This is the front length of a small survey aircraft's fuselage, 30 a year. In mm forward of the wing root's leading edge and above the boom's axis, it meets the rear shell at -166, where a 15 mm tongue of that shell lies inside each side wall and takes two M3 bolts, a cowl at 200 with a 13 mm lap, a battery hatch from -17 to 182, a centre hatch from -34 aft, and a belly fairing from 59 aft and below -21; a 22 mm wing tube crosses at (-100, 11), the wings' leads pass at (-145, 11), an XT60 arming socket sits on the left wall at (166, 26), a 6 mm firewall has its front face at about 194, leaning 2 degrees, and a gear plate of 50 x 76 mm, centred at 100, has its underside at -58, over a leg spring whose top is at -65 and whose four M4 bolts stand on 18 x 52 mm. In a 4 g pull-out the wings lift their tube with 220 N. The motor pulls the firewall forward with 32 N, a hard landing pushes each wheel up with 130 N, and water must run out.

Thirty shells pay for no mould, so this one is printed in PA12, standing on end, then filled and painted.

The wall is 1.2 mm where it only closes the body, and also at the rear shell's tongues and the wing tube. At the tube each side carries 110 N on 22 x 1.2 mm, which is 4.2 MPa, about a tenth of PA12's strength. Round the openings, behind the cowl and under the gear it is 2.8 mm. At the openings and the cowl it is rebated by 1.35 mm, so that covers of 1.2 mm lie flush on a ledge and the rim still keeps 1.45 mm.

Thrust pulls the firewall forward, so a 2.5 mm shoulder stands ahead of its edge and takes the load in compression, not on glue alone.

The leg spring bears on a flat seat of 56 x 76 mm. With the gear plate on its other face, the bolts clamp 7 mm of solid nylon. Haunches beside the seat lead the wheels' load into the side walls.

Bosses carry inserts for the cover screws, and two 3 mm holes drain the low points.

The model, in FreeCAD:

```python
"""Pod front."""

import math

import FreeCAD as App
import Part
from FreeCAD import Vector

PLAY = 0.3  # of tabs, tubes and plugs that are bonded into cut or sintered holes; a jig lines them up
PLY, THICK_PLY = 3, 6
M4_CLEAR = 4.5
POD_ROWS = [  # x, half width, bottom, top, fullness (2 is an ellipse), height of the widest line
    (-597, 12.5, -12.5, 12.5, 2, 0), (-537, 25, -25, 24, 2.1, 0), (-490, 38, -37, 35, 2.3, 0), (-443, 51, -47, 44, 2.5, 0),
    (-400, 60, -53, 51, 2.7, 0), (-370, 65, -60, 55, 2.8, 0), (-338, 70, -81, 58, 2.9, 0), (-300, 73, -101, 60, 3, 0),
    (-240, 75, -116, 62, 3.2, 0), (-160, 75, -121, 63, 3.2, 0), (-80, 75, -117, 64, 3.2, 0), (-20, 75, -106, 64, 3.2, 0),
    (17, 74.5, -91, 64, 3.2, 0), (42, 74, -76, 64, 3.2, 0), (66, 73.5, -66, 64, 3.2, 0), (90, 73, -63, 64, 3.2, 0),
    (200, 70, -63, 64, 3.2, 0), (245, 66, -60, 62, 3, 0), (290, 57, -54, 58, 2.7, 2), (325, 45, -44, 50, 2.4, 5),
    (343, 34, -32, 42, 2.1, 8), (351, 26, -18, 37, 2, 10)]
CONE_TIP, NOSE = POD_ROWS[0][0], POD_ROWS[-1][0]
WALL = 1.2
SEAT = WALL + 0.15  # depth of the rebates in which covers lie
RIM = 2.8  # wall at rebates and spigots
SEAM, LIP, MARGIN = 0.4, 7, 3  # gap round a cover, width of its rebate, thickened wall beside it
COWL_X, COWL_LAP = 200, 13
SPLICE_X = -166
SPLICE_LAP = 15
SPLICE_BOLT_Z = (2, 16)  # two M3 bolts through each lap, under the root fairing
HATCHES = {  # rear x, front x, half widths and corner radii there
    "front": (-17, 182, 62, 61, 32, 36), "centre": (-230, -34, 61, 61, 26, 28)}
HATCH_SCREW = (14, 58)  # x, y
BELLY_X, BELLY_Z, BELLY_RAKE = (-376, 59), -21, 27
BELLY_SCREW_X = -120  # of those in the sides
COWL_SCREW_Z = 32
DRAIN_D, DRAINS = 3, (131, 153)  # x of the low points, level and parked
ARMING_AT, ARMING_PLINTH = (166, 26), 3.5  # x, z on the left wall
XT60_BODY = (16, 8.6)
XT60_HOLES = 25
SPINNER_AT, DOWN_THRUST = Vector(NOSE + 4, 0, 12), 2
ADAPTER_BODY = 11
MOTOR_LENGTH = 50
CROSS_T = 3
CROSS_Z = -ADAPTER_BODY - MOTOR_LENGTH - CROSS_T
MOTOR_BOX_LENGTH = 91
BOX_FRONT = CROSS_Z - THICK_PLY
FIREWALL_Z = BOX_FRONT - MOTOR_BOX_LENGTH  # its front face
FIREWALL_TOP, FIREWALL_LAP = 56, 3
NOTCH_Z, NOTCH_R = 52, 12
FIREWALL_NOTCHES = [(side * HATCH_SCREW[1], NOTCH_Z) for side in (1, -1)]
BOW_X, BOW_TOP = 100, -65
GEAR_BOLTS = (18, 52)  # pitch along x and y
GEAR_PLATE = (50, 76)
GEAR_PLATE_Z = -58
GEAR_DOUBLER = (45, 150, (-160, -25))  # thick floor round the gear: rear x, front x, heights
GEAR_HAUNCH = [(GEAR_PLATE[1] / 2, BOW_TOP), (48, -61.5), (58, -49.5)]  # y, z
TUBE_Z = 11
JOINER_X = -100
SLEEVE_D = 22
WING_PLUG_X = -146


def frame(origin, x_dir, z_dir):
    return App.Placement(origin, App.Rotation(x_dir, z_dir.cross(x_dir), z_dir, "ZXY"))


def pos(x, y, z=0):
    return App.Placement(Vector(x, y, z), App.Rotation())


def across(place):
    """The same place on the other side, for a piece that is symmetric about its own XZ plane, or for its mirrored twin."""
    turn = place.Rotation
    vectors = (place.Base, turn.multVec(Vector(1, 0, 0)), turn.multVec(Vector(0, 0, 1)))
    return frame(*(Vector(v.x, -v.y, v.z) for v in vectors))


def both(*places):
    """These places on the left side, then on the right."""
    return [*places, *map(across, places)]


def block(x, y, z):
    """The box between two values on each axis."""
    return Part.makeBox(*(abs(b - a) for a, b in (x, y, z)), Vector(min(x), min(y), min(z)))


def prism(points, along):
    return Part.Face(Part.makePolygon([*points, points[0]])).extrude(along)


def peg(d, z0, z1, place=App.Placement()):
    return Part.makeCylinder(d / 2, z1 - z0, Vector(0, 0, z0)).transformed(place.toMatrix())


def grid(dx, dy):
    return [(i * dx / 2, j * dy / 2) for i in (1, -1) for j in (1, -1)]


THRUST = App.Placement(SPINNER_AT, App.Rotation(Vector(0, 1, 0), 90 + DOWN_THRUST))  # Z forward, X down


def pod_curve(x):
    """Half width, bottom, top, fullness and widest line at x, on curves that never overshoot the rows."""
    xs = [row[0] for row in POD_ROWS]
    k = min(max(sum(v <= x for v in xs) - 1, 0), len(xs) - 2)
    step = xs[k + 1] - xs[k]
    t, values = (x - xs[k]) / step, []
    for column in list(zip(*POD_ROWS))[1:]:
        rates = [(b - a) / (x1 - x0) for a, b, x0, x1 in zip(column, column[1:], xs, xs[1:])]
        slopes = [rates[0], *(2 * p * q / (p + q) if p * q > 0 else 0 for p, q in zip(rates, rates[1:])), rates[-1]]
        values.append((1 - t) ** 2 * ((1 + 2 * t) * column[k] + t * step * slopes[k]) + t * t * ((3 - 2 * t) * column[k + 1] + (t - 1) * step * slopes[k + 1]))
    return values


def pod_point(x, angle, depth=0):
    """The point that lies depth under the skin, at an angle round the section: 0 is the left side, 90 the top."""
    here, ahead, behind = pod_curve(x), pod_curve(x + 1), pod_curve(x - 1)
    half, bottom, top = (here[k] + sign * depth * math.hypot(1, (ahead[k] - behind[k]) / 2) for k, sign in enumerate((-1, 1, -1)))
    full, mid = here[3:]
    c, s = math.cos(math.radians(angle)), math.sin(math.radians(angle))
    r = (abs(c / half) ** full + abs(s / ((top if s > 0 else bottom) - mid)) ** full) ** (-1 / full)
    return Vector(x, r * c, mid + r * s)


def pod_angle(x, y=None, z=None, depth=0):
    """The angle at which the left side passes that height, or the top that y."""
    low, high = (0, 90) if z is None else (-90, 90)
    for _ in range(20):
        p = pod_point(x, (low + high) / 2, depth)
        low, high = ((low + high) / 2, high) if (p.y > y if z is None else p.z < z) else (low, (low + high) / 2)
    return low


def on_pod(x, angle):
    """A place on the skin, with Z outward and X forward."""
    along, around = pod_point(x + 1, angle) - pod_point(x - 1, angle), pod_point(x, angle + 1) - pod_point(x, angle - 1)
    return frame(pod_point(x, angle), along, around.cross(along))


def pod_poles(x, depth=0):
    """Poles of the left curve across X, a cubic spline that is level at the keel and the crown."""
    points, step = [pod_point(x, -90 + 180 * k / 16, depth) for k in range(17)], math.pi / 16
    ends = [Vector(0, step * (pod_curve(x)[4] - p.z), 0) for p in (points[0], points[-1])]
    slopes = [ends[0]] + [Vector() for _ in range(15)] + [ends[1]]
    for _ in range(30):  # settles on continuous curvature
        for k in range(1, 16):
            slopes[k] = ((points[k + 1] - points[k - 1]) * 3 - slopes[k - 1] - slopes[k + 1]) * 0.25
    inner = [points[k] * 2 - points[k + 1] + (slopes[k] * 2 + slopes[k + 1]) * (1 / 3) for k in range(1, 16)]
    return [points[0], points[0] + ends[0] * (1 / 3), *inner, points[-1] - ends[1] * (1 / 3), points[-1]]


def spline(poles, mults):
    curve = Part.BSplineCurve()
    curve.buildFromPolesMultsKnots(poles, mults, [float(k) for k in range(len(mults))], False, 3)
    return curve.toShape()


def pod_section(x, depth=0):
    """The outline across X: a left and a right curve that meet level at the keel and the crown."""
    left = spline(pod_poles(x, depth), [4] + [1] * 15 + [4])
    return Part.Wire([left, left.mirror(Vector(0, 0, 0), Vector(0, 1, 0))])


def pod_body(rear, front, depth=0):
    """All that lies deeper than this under the skin, between two stations."""
    step = 16
    stations = [x for x in range(CONE_TIP, NOSE, step) if rear + step / 2 < x < front - step / 2]
    return Part.makeLoft([pod_section(x, depth) for x in (rear, *stations, front)], True, False, False, 8)


def hatch_zone(name, grow=0):
    rear, front, rear_y, front_y, rear_r, front_r = HATCHES[name]
    z, middle = 20 - grow, (rear + front) / 2
    zone = prism([Vector(rear - grow, -rear_y - grow, z), Vector(front + grow, -front_y - grow, z),
                  Vector(front + grow, front_y + grow, z), Vector(rear - grow, rear_y + grow, z)], Vector(0, 0, 60))
    zone = zone.makeFillet(rear_r + grow, [e for e in zone.Edges if e.BoundBox.ZLength > 1 and e.CenterOfMass.x < middle])
    return zone.makeFillet(front_r + grow, [e for e in zone.Edges if e.BoundBox.ZLength > 1 and e.CenterOfMass.x > middle])


def belly_zone(grow=0):
    (rear, front), top = BELLY_X, BELLY_Z + grow
    outline = [(front + grow, top), (rear + BELLY_RAKE - 0.4 * grow, top), (rear - grow, BELLY_Z - BELLY_RAKE + 0.4 * grow),
               (rear - grow, -150 - grow), (front + grow, -150 - grow)]
    return prism([Vector(x, -100 - grow, z) for x, z in outline], Vector(0, 2 * (100 + grow), 0))


def station(rear, front, z=(-140, 100)):
    return block((rear, front), (-90, 90), z)


COVER_SCREWS = both(  # M3 button heads in heat-set inserts
    *(on_pod(COWL_X + 6.5, pod_angle(COWL_X + 6.5, z=z)) for z in (COWL_SCREW_Z, -COWL_SCREW_Z)),
    on_pod(HATCH_SCREW[0], pod_angle(HATCH_SCREW[0], y=HATCH_SCREW[1])),
    on_pod(BELLY_SCREW_X, pod_angle(BELLY_SCREW_X, z=BELLY_Z - 4))) + [on_pod(BELLY_X[1] - 4.5, -90)]
ARMING = on_pod(ARMING_AT[0], pod_angle(ARMING_AT[0], z=ARMING_AT[1])) * pos(0, 0, ARMING_PLINTH)
SPLICE_BOLTS = both(*(on_pod(SPLICE_X + SPLICE_LAP / 2, pod_angle(SPLICE_X + SPLICE_LAP / 2, z=z)) for z in SPLICE_BOLT_Z))


def pod_shell(rear, front, rims, rebates):
    """A length of the pod: the wall is thickened at rims and sunk at rebates."""
    thick = rims[0].multiFuse(rims[1:]).cut(pod_body(rear - 2, front + 2, RIM))
    room = pod_body(rear - 1, front + 1, WALL).cut(thick)
    sunk = rebates[0].multiFuse(rebates[1:]).cut(pod_body(rear - 2, front + 2, SEAT))
    return pod_body(rear, front).cut(room).cut(sunk)


def side_hole(d, x, z=TUBE_Z):
    return Part.makeCylinder(d / 2, 200, Vector(x, -100, z), Vector(0, 1, 0))


# bosses and holes for the cover screws
bosses = [peg(8, -7, -2.1, p) for p in COVER_SCREWS]
holes = [peg(4, -7.5, 1, p) for p in COVER_SCREWS]

# the firewall's thrust bears on the shoulder, and it shuts the gaps round the firewall's edge
shoulder = peg(200, 0, 2.5, THRUST * pos(0, 0, FIREWALL_Z)).common(pod_body(COWL_X - 16, COWL_X + 8, RIM - 0.7))
poles = pod_poles(COWL_X - 12, RIM + FIREWALL_LAP)
outline = spline([Vector(p.x, -p.y, p.z) for p in reversed(poles[1:])] + poles, [4] + [1] * 15 + [3] + [1] * 15 + [4])
opening = Part.Face(Part.Wire([outline])).extrude(Vector(14, 0, 0))
opening = opening.common(station(COWL_X - 13, COWL_X + 3, (-100, FIREWALL_TOP - FIREWALL_LAP)))
opening = opening.cut([Part.makeCylinder(NOTCH_R + FIREWALL_LAP, 16, Vector(COWL_X - 13, y, z), Vector(1, 0, 0)) for y, z in FIREWALL_NOTCHES])
shoulder = shoulder.cut(opening)

# haunches lead the bow's load into the walls
haunch_half = GEAR_PLATE[0] / 2 + PLY
haunches = prism([Vector(BOW_X - haunch_half, y, z) for y, z in GEAR_HAUNCH + [(-y, z) for y, z in reversed(GEAR_HAUNCH)]],
                 Vector(2 * haunch_half, 0, 0))
haunches = haunches.cut(pod_body(*GEAR_DOUBLER[:2], WALL))

# seat of the gear bow, and plinth of the arming socket
seat_x, seat_y = GEAR_PLATE[0] / 2 - 1, GEAR_PLATE[1] / 2 - 2
seat = block((BOW_X - seat_x, BOW_X + seat_x), (-seat_y, seat_y), (BOW_TOP, GEAR_PLATE_Z))
plinth_x = XT60_HOLES / 2 + 5
plinth = block((-plinth_x, plinth_x), (-7.5, 7.5), (-ARMING_PLINTH - 0.8, 0))
plinth = plinth.makeFillet(3, [e for e in plinth.Edges if e.BoundBox.ZLength > 1])
plinth = plinth.transformed(ARMING.toMatrix())

holes += [peg(M4_CLEAR, -70, -50, pos(BOW_X + x, y)) for x, y in grid(*GEAR_BOLTS)] + [peg(3.4, -5, 1, place) for place in SPLICE_BOLTS]
plate_x, plate_y = (GEAR_PLATE[0] + 1) / 2, (GEAR_PLATE[1] + 1) / 2
holes.append(block((BOW_X - plate_x, BOW_X + plate_x), (-plate_y, plate_y), (GEAR_PLATE_Z, GEAR_PLATE_Z + THICK_PLY)))  # flat for the gear plate
socket_x, socket_y = (XT60_BODY[0] + 0.4) / 2, (XT60_BODY[1] + 0.4) / 2
holes.append(block((-socket_x, socket_x), (-socket_y, socket_y), (-10, 10)).transformed(ARMING.toMatrix()))
holes += [peg(1.7, -10, 1, ARMING * pos(side * XT60_HOLES / 2, 0)) for side in (1, -1)]
holes += [peg(DRAIN_D, -3, 5, App.Placement(pod_point(x, -90), App.Rotation())) for x in DRAINS]
holes += [side_hole(SLEEVE_D + PLAY, JOINER_X), side_hole(10, WING_PLUG_X + 1)]

pod = pod_shell(SPLICE_X, COWL_X + COWL_LAP,
                [hatch_zone("front", MARGIN), hatch_zone("centre", MARGIN), belly_zone(MARGIN), station(COWL_X - 14, COWL_X + 20), station(*GEAR_DOUBLER)],
                [hatch_zone("front", SEAM), hatch_zone("centre", SEAM), belly_zone(SEAM), station(COWL_X - SEAM, COWL_X + 22)])
pod = pod.cut([hatch_zone("front", -LIP), hatch_zone("centre", -LIP), belly_zone(-LIP - 2)])
pod = pod.multiFuse([shoulder, haunches, seat, plinth, *bosses]).removeSplitter()
pod = pod.cut(holes).removeSplitter()

result = pod
Part.show(result)
```
